Four motor leads pass through the hollow centre of a robot's forearm joint. There the reducer's input shaft spins round them at up to 2,850 rpm, so they need a lining.

From the front face of the hub that carries the lining, going back:
- 0 to 16.5: hub bore, 27 mm.
- 30 to 96: spinning bore, 29 mm.
- Free space behind that, to 120.

In front, the hub is free to 50 across, inside a ring of screw heads, and has two M3 threads, 8 deep, on a 36 circle.

Requirements:
- A 14.5 mm plug must pass beside three leads of 5 mm.
- The leads rub as the joint rolls ±155°, so nothing may cut their sheaths.
- A brief touch of the spinning shaft must do no harm.
- Quantity: 300 a year.

The lining has to fit between a 29 mm spinning bore and a 14.5 mm plug with its neighbours. A bore of 24 leaves 24 − 14.5 = 9.5 mm beside the plug, where 5 mm leads lie side by side.

An outside of 26.8 slips into the hub's 27 mm bore and clears the spinning shaft by 1.1 mm all round. That leaves a wall of 1.4 mm.

Acetal suits both sides. It is slippery against the sheaths, it turns cleanly at this wall, and if it touches the shaft it rubs without scoring it.

The tube reaches 103 mm back, 7 mm past the end of the spinning bore, so the leads never meet the moving edge. The bore's rear mouth is chamfered.

A flange 44 across and 4 thick, with two 3.4 mm holes, screws it to the hub. It is turned and drilled from rod, then parted off.

In front the leads spread into a coil 56 mm across. A 0.5 mm chamfer would leave edges for them to bend over, so the front mouth is rounded to 2 mm. Cap screw heads would stand 3 mm high, only 3 mm outside the bore, and turn past the sheaths as the joint rolls. So the two holes are countersunk at 90° to 6.7 mm for countersunk M3 screws, whose heads lie flush. Screws 10 long reach 10 − 4 = 6 mm into the hub's threads.

CAD program (CadQuery, mm):

```python
"""Guide tube."""

import cadquery as cq

LEAD_IN = 0.5  # chamfer of bores and spigots
CLEAR = 3.4  # clearance hole for M3
J4_BEARING_X = 113

HUB_WEB = 26
GUIDE_D, GUIDE_BORE, GUIDE_FLANGE, GUIDE_BACK = 27, 24, (44, 4), 36  # a lead's plug passes beside the three other leads
GUIDE_MOUTH = 2  # radius of the front mouth, over which the leads spread into their coil
GUIDE_SINK = 6.7  # 90 degree countersinks, in which the M3 heads lie flush
GUIDE_BOLTS = [(18, 0), (-18, 0)]

# flange, with the tube behind it
tube = (
    cq.Workplane("XY")
    .circle(GUIDE_FLANGE[0] / 2)
    .extrude(GUIDE_FLANGE[1])
    .edges("%CIRCLE")
    .chamfer(LEAD_IN)
    .faces("<Z")
    .workplane()
    .circle((GUIDE_D - 0.2) / 2)
    .extrude(J4_BEARING_X + HUB_WEB - GUIDE_BACK)
)

# bore, chamfered at the rear and rounded at the front
tube = (
    tube.faces("<Z")
    .workplane()
    .hole(GUIDE_BORE)
    .faces("<Z")
    .edges()
    .chamfer(LEAD_IN)
    .faces(">Z")
    .edges(cq.selectors.RadiusNthSelector(0))  # the bore's edge in the front face
    .fillet(GUIDE_MOUTH)
)

# countersunk bolt holes
result = (
    tube.faces(">Z")
    .workplane(origin=(0, 0, GUIDE_FLANGE[1]))
    .pushPoints(GUIDE_BOLTS)
    .cskHole(CLEAR, GUIDE_SINK, 90)
)
```
